We need the fixed ring at a small robot's shoulder. It joins the pedestal, the motor hanging below and the reducer above. Heights are from the pedestal's top face.

- Pedestal: neck Ø109, bore Ø84 and 15 deep, eight M4 threads on a 99 mm circle.
- Motor, shaft up: face at −11, pilot Ø50 × 3, four M4 clearance holes on a 70 mm circle.
- Reducer: fixed ring Ø70, face at +11, twelve Ø3.4 holes on a 62 mm circle. The M3 threads start 10 mm above that face and open downward.
- The arm turns above, its underside at +9.5, with an open Ø90 pocket round the reducer.

The ring carries 34 N·m of tilting moment from weight and 56 N·m of torque. Reducer grease must not escape past the motor's pilot. The rim stays visible, indoors. 4,000 a year.

Three centred interfaces on one axis make this a turned part. I choose C45, so that it expands like the steel reducer ring, with nickel on the visible rim.

An 11 mm spigot, 0.03 mm under the Ø84 bore, centres it and ends at the motor's face. The Ø109 rim is 8 mm thick and its M4 heads are sunk, so everything there stays 1.5 mm below the turning arm. Inside the arm's pocket a Ø76 boss rises to +13, and a recess 2 mm deep in it centres the Ø70 reducer ring.

The reducer's threads open downward, so its screws enter from below. Their heads sink 10 mm, which leaves 12 mm of steel under them; an M3 × 30 then engages 8 mm of thread. The motor gets four blind M4 threads, 8 mm deep.

A groove 1.5 mm wide and 0.75 deep round the Ø50 hole takes a 1 mm O-ring against the motor's face. On the 99 mm circle, 56 N·m is only 140 N a screw.

The part in FreeCAD (millimetres):

```python
"""Shoulder flange."""

import math
import FreeCAD as App
import Part
from FreeCAD import Vector

PITCH = {4: 0.7}
CLEAR = {3: 3.4, 4: 4.5}
DRILL_POINT = 140
LEAD_IN = 0.5
PILOT_PLAY = 0.03


def polar(radius, angles):
    return [(radius * math.cos(math.radians(a)), radius * math.sin(math.radians(a))) for a in angles]


def spaced(count, first=0):
    return [first + k * 360 / count for k in range(count)]


def lean(height, angle):
    return height * math.tan(math.radians(angle))


SERVO_200 = dict(pilot=50, circle=70, screws=spaced(4, 45))
SIZE_20 = dict(spline=70, inner_circle=62)
SPLINE_SCREWS = 12
SEAL_DEPTH = 0.75
SEAL_WIDTH = 1.5
M3_SINK = 6
M4_SINK = 7.5
M4_SINK_DEEP = 4.2
FLARE_D = 109
NECK_BORE = 84
RING_HIGH = 8
RING_SPIGOT, RING_BOSS_D, RING_BOSS, RING_SEAT, RING_SINK_DEEP, RING_TAP_DEEP = 11, 76, 13, 11, 10, 8
RING_SCREWS = polar(49.5, spaced(8))


def bore(d, z0, z1, at):
    return [Part.makeCylinder(d / 2, z1 - z0, Vector(x, y, z0)) for x, y in at]


def turned(points):
    """Revolves a half section (radius, height) about the Z axis."""
    corners = [Vector(r, 0, z) for r, z in points]
    face = Part.Face(Part.makePolygon(corners + corners[:1]))
    return face.revolve(Vector(0, 0, 0), Vector(0, 0, 1), 360)


def tap_drill(size):
    return round(size - PITCH[size] + 0.001, 1)


def drill_depth(size, deep):
    return deep + 3 * PITCH[size]


def tapped(size, deep, at, z):
    """Blind threads that go up from z, with the tap drill's run-out and point."""
    core, end = tap_drill(size) / 2, z + drill_depth(size, deep)
    points = [Part.makeCone(core, 0, lean(core, 90 - DRILL_POINT / 2), Vector(x, y, end)) for x, y in at]
    return bore(size, z, z + deep, at) + bore(2 * core, z, end, at) + points


def ring_section():
    """The shoulder flange's half section; z = 0 lies on the base."""
    spigot, rim, boss, seat, hole, c = (NECK_BORE - PILOT_PLAY) / 2, FLARE_D / 2, RING_BOSS_D / 2, SIZE_20["spline"] / 2, SERVO_200["pilot"] / 2, LEAD_IN
    lower = [(spigot - c, -RING_SPIGOT), (spigot, c - RING_SPIGOT), (spigot, 0), (rim - c, 0), (rim, c)]
    upper = [(rim, RING_HIGH - c), (rim - c, RING_HIGH), (boss, RING_HIGH), (boss, RING_BOSS - c), (boss - c, RING_BOSS)]
    recess = [(seat + c, RING_BOSS), (seat, RING_BOSS - c), (seat, RING_SEAT), (hole, RING_SEAT)]
    gland = [(hole, SEAL_DEPTH - RING_SPIGOT), (hole + SEAL_WIDTH, SEAL_DEPTH - RING_SPIGOT), (hole + SEAL_WIDTH, -RING_SPIGOT)]
    return lower, upper, recess, gland


def motor_holes(servo):
    return polar(servo["circle"] / 2, servo["screws"])


def spline_holes(size):
    return polar(size["inner_circle"] / 2, spaced(SPLINE_SCREWS))


flange = turned(sum(ring_section(), []))
flange = flange.cut(bore(CLEAR[4], 0, RING_HIGH, RING_SCREWS))
flange = flange.cut(bore(M4_SINK, RING_HIGH - M4_SINK_DEEP, RING_HIGH, RING_SCREWS))
flange = flange.cut(bore(CLEAR[3], -RING_SPIGOT, RING_SEAT, spline_holes(SIZE_20)))
flange = flange.cut(bore(M3_SINK, -RING_SPIGOT, RING_SINK_DEEP - RING_SPIGOT, spline_holes(SIZE_20)))
flange = flange.cut(tapped(4, RING_TAP_DEEP, motor_holes(SERVO_200), -RING_SPIGOT))

result = flange.removeSplitter()
Part.show(result)
```
